A 4.5 kg laser scanner rides on this platform at the top of a small site robot. Taking the scanner's turning axis as the datum, its clamp, 64 mm square, is held from below by four M4 screws at x ±19, y ±25 mm, with a cable bush for a 15 mm hole in the middle; four posts with M5 threads stand below at x ±92, y ±105; and a router, 111 x 70 mm, hangs underneath from two M3 screws at x 18 and 98, y -55. The laser looks down from 214 mm above the platform and 480 mm above the floor, and the floor patch hidden from it may be 1.2 m across. Yearly need: 150.

The hidden patch limits the size. A corner at radius r shades r x 480 / 214 on the floor, so r may be 267 mm at most. I choose 272 x 244 mm with 6 mm corners. Its corners lie at 180 mm and shade a patch 0.81 m across, and the router is covered completely.

The plate is 3 mm 5052-H32, cut flat by laser and anodised, with no bends. The scanner sits in the middle of the four posts, so its weight is shared evenly and the plate sags without leaning. The clamp's body stiffens the middle where the load comes in. A thin plate on four posts is still a soft link under the scanner, so the robot must stand still before it measures.

All screw holes are plain clearance holes: 5.5 mm for the posts, 4.5 mm for the clamp, 3.4 mm for the router. The threads are in the neighbours, because 3 mm of soft sheet holds few turns.

The part in CadQuery (millimetres):

```python
"""Upper deck. The scanner's turning axis stands at x 0, y 110; z 0 is the plate's underside."""

import cadquery as cq

CLEAR = {2.5: 2.9, 3: 3.4, 4: 4.5, 5: 5.5, 6: 6.6}


def corners(dx, dy, centre=(0, 0)):
    return [(centre[0] + i * dx / 2, centre[1] + j * dy / 2) for i, j in ((1, 1), (-1, 1), (-1, -1), (1, -1))]


def pair(dx, dy, centre=(0, 0)):
    return [(centre[0] + s * dx / 2, centre[1] + s * dy / 2) for s in (1, -1)]


PLATE = 3
PAN_Y = 110
DECK_W, DECK_L, DECK_CORNER = 272, 244, 6
POST_THREAD = 5
POSTS = corners(184, 210, (0, PAN_Y))
ROUTER_AT = (58, 55)
ROUTER_TAPS = pair(80, 0, ROUTER_AT)
BUSH_D = 15
MOUNT_TAPS = corners(38, 50, (0, PAN_Y))

deck = (
    cq.Workplane("XY", origin=(0, PAN_Y, 0))
    .box(DECK_W, DECK_L, PLATE, centered=(True, True, False))
    .edges("|Z")
    .fillet(DECK_CORNER)
    .faces(">Z")
    .workplane(origin=(0, 0, 0))
    .pushPoints(POSTS)
    .hole(CLEAR[POST_THREAD])
    .pushPoints(MOUNT_TAPS)
    .hole(CLEAR[4])
    .pushPoints(ROUTER_TAPS)
    .hole(CLEAR[3])
    .pushPoints([(0, PAN_Y)])
    .hole(BUSH_D)
)

result = deck
```
